- Purpose: close the front of a vertical axis that rides on a moving carriage, keeping fingers and dropped screws off its ball screw.
- Datum: middle of the axis, lower end of its housing; z up.
- It is held by two end caps, each 8 mm high, at z -8 to 0 and 285 to 293. Each has M3 threads at x ±22, at mid-height.
- The slider has a rib on each side that comes out past the cover, starting 36 mm from the middle, over the whole stroke. At the top of the stroke the ribs' upper ends stand at z 272.
- The housing has a side wall on each side of the cover, its inner face 42 mm from the middle. The ball screw, in the middle, is 12 mm thick.
- Behind the cover, the slider passes 1.5 mm from the caps' front plane. In front, the tool plate passes 11 mm from that plane.
- Load: wiping by hand, 5 N in the middle. It must not touch the slider.
- Quantity: 300 a year.

The ribs leave 72 mm between them. A flat strip 69 mm wide keeps 1.5 mm from each. Above and below them a 7.5 mm slot to the housing stays open on each side: a small screw could still enter, and so could a fingertip, up to 20 mm deep by ISO 13857. That is short of the ball screw, 28.5 mm in from the cover's edge, but not of the ribs. They run in the slots and stop 13 mm below the upper cap, where a finger needs 25 mm, so they can crush it. The cover cannot close the slots: before the axis is put to work, the machine needs a guard or a light curtain that stops it before a hand gets there. The strip is 301 mm long and ends flush with both caps. Four 3.4 mm holes take M3 screws.

The moving ribs rule out fixings along the sides, so stiffness has to come from the sheet. At 2 mm, the second moment is 69 x 2³/12 = 46 mm⁴. With 5 N in the middle of 293 mm it bends about 0.8 mm, inside the 1.5 mm gap. A push of about 9 N would make it rub on the slider; edges folded forward would prevent that, at the cost of two bends.

Laser-cut 5052 keeps the carriage light and needs no tool. The edges are broken on both faces, since hands meet them, and the sheet is anodised.

The model, in build123d:

```python
"""Z cover, drawn lying flat: y runs up the axis from the housing's lower end, z forward from the caps' front plane."""

from build123d import *

SIDES = (-1, 1)
CLEAR = {2: 2.4, 3: 3.4, 4: 4.5, 5: 5.5, 6: 6.6, 8: 9}
SHEET_T = 2
Z_BOTTOM, Z_TOP, Z_CAP_T, Z_COVER_W = 290, 575, 8, 69
Z_COVER_X = 22


def span(size, middle=0):
    return (middle - size / 2, middle + size / 2)


def area(u, v, radius=0, mode=Mode.ADD):
    """A rectangle of a sketch between two values on each axis."""
    with Locations((sum(u) / 2, sum(v) / 2)):
        w, h = abs(u[1] - u[0]), abs(v[1] - v[0])
        RectangleRounded(w, h, radius, mode=mode) if radius else Rectangle(w, h, mode=mode)


def discs(points, d, mode=Mode.SUBTRACT):
    with Locations(*points):
        Circle(d / 2, mode=mode)


def shifted(points, du, dv):
    return [(u + du, v + dv) for u, v in points]


Z_COVER_SCREWS = [(s * Z_COVER_X, z) for s in SIDES for z in (Z_BOTTOM - Z_CAP_T / 2, Z_TOP + Z_CAP_T / 2)]

with BuildPart() as cover:
    with BuildSketch():
        area(span(Z_COVER_W), (-Z_CAP_T, Z_TOP + Z_CAP_T - Z_BOTTOM), 1)
        discs(shifted(Z_COVER_SCREWS, 0, -Z_BOTTOM), CLEAR[3])
    extrude(amount=SHEET_T)

result = cover.part
```
